A 490 g quadcopter stands on two of these runners, so 400 a year are needed. Each bolts to the outside of a 3 mm thick leg with two M2.5 screws, 20.5 mm apart and 6 mm above the ground. The aircraft's weight acts about 7 mm ahead of the rear screw. It lands on floors and short grass, often still moving forward, and a nose-first touchdown can put 15 N near the runner's front end.

Sliding on grass asks for a long, smooth sole with raised ends. That is a flat outline, so the skid is laser-cut from 3 mm acetal, a slippery plastic that wears well. As a separate piece it can be replaced without the leg.

It is about 152 mm long. The middle 65 mm of the sole is flat and reaches about 39 mm ahead of the weight and 26 mm behind it, so the aircraft stands steadily. Both ends curve up, the front one further out because that is where the aircraft meets the ground when moving.

If 15 N acts 60 mm ahead of the front screw, the moment there is 900 N mm. The section is about 10.5 x 3 mm less the screw's hole, or 53 mm³, which gives 17 MPa, well within acetal's strength. The front half is 1 mm deeper than the rear, against knocks.

CAD program (CadQuery, mm):

```python
"""Skid."""

import cadquery as cq

GEAR_SHEET = 3
M25_HOLE = 2.7
SKID_BOLTS = [(-18, 6), (2.5, 6)]
SKID_CORNERS = [(-91, 13.5, 1.5), (-81, 4, 8), (-50, 0, 100), (30, 0, 100), (54, 4, 8), (63, 13, 1.5), (60, 15, 1.5), (53, 8.5, 6), (32, 8, 100),
                (-8, 11, 100), (-48, 9, 100), (-78, 10, 10), (-88.5, 16, 1.5)]  # the front half is 1 mm fuller, against knocks


def outline(corners):
    shape = cq.Sketch().polygon([c[:2] for c in corners + corners[:1]])
    for x, y, radius in corners:
        shape = shape.reset().vertices(cq.selectors.NearestToPointSelector((x, y, 0))).fillet(radius)
    return shape.reset()


skid = (
    cq.Workplane("XY")
    .placeSketch(outline(SKID_CORNERS))
    .extrude(GEAR_SHEET)
    .pushPoints(SKID_BOLTS)
    .circle(M25_HOLE / 2)
    .cutThruAll()
)

result = skid
```
